A cable bundle 19 mm thick rises through the hollow centre of a robot's base joint. Around it turns the reducer's input shaft, with a 29 mm bore, at up to 3,540 rpm. The bundle must never touch that shaft.

The part hangs from the turret, which turns ±170° with the cables. The turret's floor is 9 mm thick and has a 27.32 mm hole on the axis, with a 0.5 mm chamfer at its lower mouth. Measured down from the floor's top face, the fast shaft ends at 76 mm; the part should reach past it, but no lower than 90 mm. It is fitted from below, before the turret goes on, and there is no room for screws. Expect a sideways push of about 10 N from the cables. It runs dry. 600 a year.

The room between bundle and shaft is 5 mm a side. A tube of 28 mm outside and 24 mm inside leaves 0.5 mm to the shaft and 2.5 mm round the bundle. Acetal suits it: it slides well if something does touch, and it is springy enough to snap in.

The upper end is turned down to a 27.4 mm neck, 9 mm long like the floor, with a 28 mm barb above it. The barb squeezes through the hole and springs out on top; a tapered tip leads it in. The step below the neck stops on the chamfer of the hole's lower mouth.

The tube hangs 84 mm below the floor's top, 8 mm past the fast shaft. A 10 N push at its end bends it about 0.05 mm (10 × 84³ / (3 × 2,800 × 13,900)), a tenth of the gap. Both mouths are chamfered inside for the cables.

CAD program (CadQuery, mm):

```python
"""J1 cable sleeve."""

import cadquery as cq

LEAD = 0.5
SLEEVE1 = (28, 2, 84, 9)
BARB = 0.3
BARB_L = 2.5


def sleeve_section(d, wall, length, neck):
    r, bore = d / 2, d / 2 - wall
    outside = [(r, -length), (r, -neck), (r - BARB, -neck), (r - BARB, 0), (r, 0), (r, 0.5), (r - BARB - 0.2, BARB_L)]
    return outside + [(bore + LEAD, BARB_L), (bore, BARB_L - LEAD), (bore, LEAD - length), (bore + LEAD, -length)]


def make_sleeve(*sizes):
    """Keeps the harness off the reducer's fast shaft; its neck snaps into the link's floor from below."""
    return (
        cq.Workplane("XZ")
        .polyline(sleeve_section(*sizes))
        .close()
        .revolve(360, (0, 0, 0), (0, 1, 0))
    )


result = make_sleeve(*SLEEVE1)
```
